A mask aligner's microscope is focused by a hand screw that moves it up and down on a dovetail slide. This part is the slide's fixed half, between the microscope and the yoke that carries it.

Depths run back from the microscope's rear face, heights from mid-travel.

- Brass dovetail on the microscope: 30 mm wide at depth 0, flanks widening at 30° each side, 12 mm thick, 120 mm long.
- A 3 mm gib on the right flank takes up wear and must be adjustable from the side.
- Yoke: flat face at depth 36 mm, 92 mm high. Its four M5 screws stand 22 mm to each side of the dovetail's middle, 21 mm above and below mid-travel, and reach 11 mm into the block.
- Screw: vertical, at depth 22 mm, 8 mm thread, journals 10 mm above and 6 mm below, inserted from above. Its washer bears at +46 mm, its clip at -46 mm.
- Bronze nut on the dovetail: 16 mm wide, 20 mm high, reaching to depth 30 mm.
- Travel ±10 mm, with firm ends.
- Load: 89 N down, and 6.2 N m tipping the microscope forward.
- 30 a year.

The block has to guide the dovetail, hold the screw and end the travel. Milled from one piece of aluminium 6061-T6, black anodised, it keeps groove and screw bores in line.

It is 92 mm high, so its top and bottom faces carry the screw's washer and clip directly. Over that length the tipping load is about 6.2/(0.092 x 2/3) = 100 N at each end of the slide.

The groove's left flank has 0.02 mm of play. The right one stands 3.3 mm off the dovetail, for the 3 mm gib and its adjustment. Two M4 threads lead to the gib through the side wall. The front face stays 1 mm clear of the microscope.

A window 40 mm high lets the 20 mm nut move ±10 mm, and its ends are the stops. It is 24 mm wide because the cutter leaves 3.5 mm corner radii: the flat part reaches 12 - 3.5 = 8.5 mm from the middle, and the nut only 8 mm.

Four M5 threads in the back take the yoke's screws.

The part in CadQuery (millimetres):

```python
"""Focus block."""

import math
import cadquery as cq

YOKE_H = 92
YOKE_FACE = 96
FOCUS_TRAVEL = 10
FOCUS_Y = 82
FOCUS_W = 64
DOVETAIL_NECK = 15
DOVETAIL_T = 12
GIB_T = 3
FOCUS_PLAY, GIB_ROOM = 0.02, GIB_T + 0.3
FOCUS_NUT_H = 20
FOCUS_BOLTS = [(x, z) for x in (-22, 22) for z in (-21, 21)]
GIB_SCREWS, GIB_SEAT = [(6.5, -34), (6.5, 34)], 11  # their tips sit in the gib, and lock nuts keep the setting
BODY_BACK = 60


def flank(y, out=0):
    return DOVETAIL_NECK + (y + 2 * out) * math.tan(math.radians(30))


depth, screw, floor = YOKE_FACE - BODY_BACK, FOCUS_Y - BODY_BACK, DOVETAIL_T + FOCUS_PLAY

dovetail = (
    cq.Workplane("XY")
    .polyline([
        (-flank(0, FOCUS_PLAY), 0),
        (flank(0, GIB_ROOM), 0),
        (flank(floor, GIB_ROOM), floor),
        (-flank(floor, FOCUS_PLAY), floor),
    ])
    .close()
    .extrude(YOKE_H / 2, both=True)
)
nut_window = (
    cq.Workplane("XZ")
    .rect(24, FOCUS_NUT_H + 2 * FOCUS_TRAVEL)
    .extrude(-depth)
    .edges("|Y")
    .fillet(3.5)
)  # its ends stop the nut
screw_top = cq.Workplane("XY", origin=(0, screw, YOKE_H / 2)).circle(10 / 2).extrude(-30)
screw_bottom = cq.Workplane("XY", origin=(0, screw, -YOKE_H / 2)).circle(6 / 2).extrude(30)
gib_holes = (
    cq.Workplane("YZ", origin=(FOCUS_W / 2, 0, 0))
    .pushPoints(GIB_SCREWS)
    .circle(4 / 2)
    .extrude(-(GIB_SEAT + 2))
)
bolt_holes = (
    cq.Workplane("XZ", origin=(0, depth, 0))
    .pushPoints(FOCUS_BOLTS)
    .circle(5 / 2)
    .extrude(15)
)

slide = (
    cq.Workplane("XY", origin=(0, 1, 0))
    .box(FOCUS_W, depth - 1, YOKE_H, centered=(True, False, True))
    .cut(dovetail)
    .cut(nut_window)
    .cut(screw_top)
    .cut(screw_bottom)
    .cut(gib_holes)
    .cut(bolt_holes)
)

result = slide
```
